Each end of a hose reel's spool needs a wall that keeps the hose on; 4,000 a year, one part for both ends.

- Datums: the axle's axis, and the plane that the hose lies against.
- Axle: 26 mm tube through the centre, welded.
- Drum: tube of 150 mm outside and 146 mm bore, ending 0.3 mm short of the hose plane. The disc must centre it for welding.
- Hose: fills up to 395 mm diameter.
- Lock: an 8 mm pin parallel to the axle, at 197.6 mm radius, must be able to enter at least every quarter turn. Withdrawn, its tip stands 8 mm outside the hose plane.
- Room: 235 mm radius; 10 mm outside the hose plane, away from the pin.
- Load: a 250 N push at the edge, sideways or round.
- Handled with bare hands, outdoors. Tooling money is short.

A flat sheet this large would flap under a sideways push, so I stiffen it by shape: 1.5 mm S355 with two ring ribs, 4 mm deep, at 118 and 173 mm radius. They bulge away from the hose. Spinning needs only a mandrel, where pressing would need large dies, and the ribs' sloping walls suit it.

In the middle a 4 mm dish enters the drum. Its rounded slope meets the drum's bore edge just before the flat does, so the drum centres itself.

The outside diameter is 445 mm, 25 mm in radius above the hose. The edge curls outward into a half-round of 9 mm, which stiffens it and turns the raw edge away from the hose. Fingers can still hook round it, so that edge must be deburred. It stops at 180 degrees so that the mandrel's rim segments can draw inward.

Between the outer rib and the rim lies a flat band for six 12 mm lock holes, 60 degrees apart. They are drilled in a jig after spinning, so forming can't distort them. Powder coat follows welding.

The model, in CadQuery:

```python
"""Disc."""

import cadquery as cq
from math import atan2, cos, hypot, radians, sin, tan

AXLE_Z = 250
FRAME_D = 387
LEG_LEAN = 30
LEG_SLOT_X = 200
SPOOL_T = 1.5  # the discs' sheet
DRUM_T = 2  # the drum's wall
DRUM_D = 150
DISC_D, RIM_D = 445, 9
RIM_CURL = 180  # half round, so that the mandrel's rim segments can draw inward
RIBS, RIB_W, RIB_TOP, RIB_H, DISC_FILLET = (118, 173), 22, 6, 4, 5
DISH_SLOPE = 5
DISH_H = 4
LOCK_HOLES, LOCK_HOLE_D = 6, 12
AXLE_HOLE = 26.3
LOCK_UP = 123.5
PIN_H = 12.5
LEAN = radians(LEG_LEAN)
LEG_FACE = cq.Plane((0, -FRAME_D / 2, 0), (1, 0, 0), (0, -cos(LEAN), sin(LEAN)))
PIN_AT = LEG_FACE.toWorldCoords((LEG_SLOT_X, LOCK_UP, PIN_H))
LOCK_R = hypot(PIN_AT.y, PIN_AT.z - AXLE_Z)
DISH_EDGE = DRUM_D / 2 - DRUM_T
RIM_R = (DISC_D - RIM_D) / 2


def disc_bends(t):
    """The bends of a disc's sheet, from its axis out to the rim, at t above the hose side:
    the start, middle and end of each arc; the hose lies against y = 0."""
    corners = [(0, -DISH_H), (DISH_EDGE - DISH_SLOPE, -DISH_H), (DISH_EDGE, 0)]
    for r in RIBS:
        corners += [(r - RIB_W / 2, 0), (r - RIB_TOP / 2, RIB_H), (r + RIB_TOP / 2, RIB_H), (r + RIB_W / 2, 0)]
    corners.append((RIM_R, 0))
    bends = []
    for (x0, y0), (x, y), (x1, y1) in zip(corners, corners[1:], corners[2:]):
        a, b = atan2(y - y0, x - x0), atan2(y1 - y, x1 - x)
        radius = DISC_FILLET if b > a else -DISC_FILLET  # positive where the sheet bends up
        setback = radius * tan((b - a) / 2)
        cx = x - setback * cos(a) - radius * sin(a)
        cy = y - setback * sin(a) + radius * cos(a)
        bends.append([(cx + (radius - t) * sin(d), cy - (radius - t) * cos(d)) for d in (a, (a + b) / 2, b)])
    return bends


def rim_point(radius, turn):
    """A point of the rim's curl, turned from its lowest point."""
    return RIM_R + radius * sin(radians(turn)), RIM_D / 2 - radius * cos(radians(turn))


# the hose side, out and round the rim
profile = cq.Workplane("XZ").moveTo(0, -DISH_H)
for start, middle, end in disc_bends(0):
    profile = profile.lineTo(*start).threePointArc(middle, end)
outer, inner = RIM_D / 2, RIM_D / 2 - SPOOL_T
profile = (
    profile.lineTo(RIM_R, 0)
    .threePointArc(rim_point(outer, RIM_CURL / 2), rim_point(outer, RIM_CURL))
    .lineTo(*rim_point(inner, RIM_CURL))
    .threePointArc(rim_point(inner, RIM_CURL / 2), rim_point(inner, 0))
)
# the sheet's other side, back to the axis
for start, middle, end in reversed(disc_bends(SPOOL_T)):
    profile = profile.lineTo(*end).threePointArc(middle, start)
disc = profile.lineTo(0, SPOOL_T - DISH_H).close().revolve(360, (0, 0, 0), (0, 1, 0))

axle_hole = cq.Workplane("XY").circle(AXLE_HOLE / 2).extrude(2 * RIM_D, both=True)
lock_holes = (
    cq.Workplane("XY")
    .polarArray(LOCK_R, 0, 360, LOCK_HOLES)
    .circle(LOCK_HOLE_D / 2)
    .extrude(2 * RIM_D, both=True)
)

result = disc.cut(axle_hole).cut(lock_holes)
```
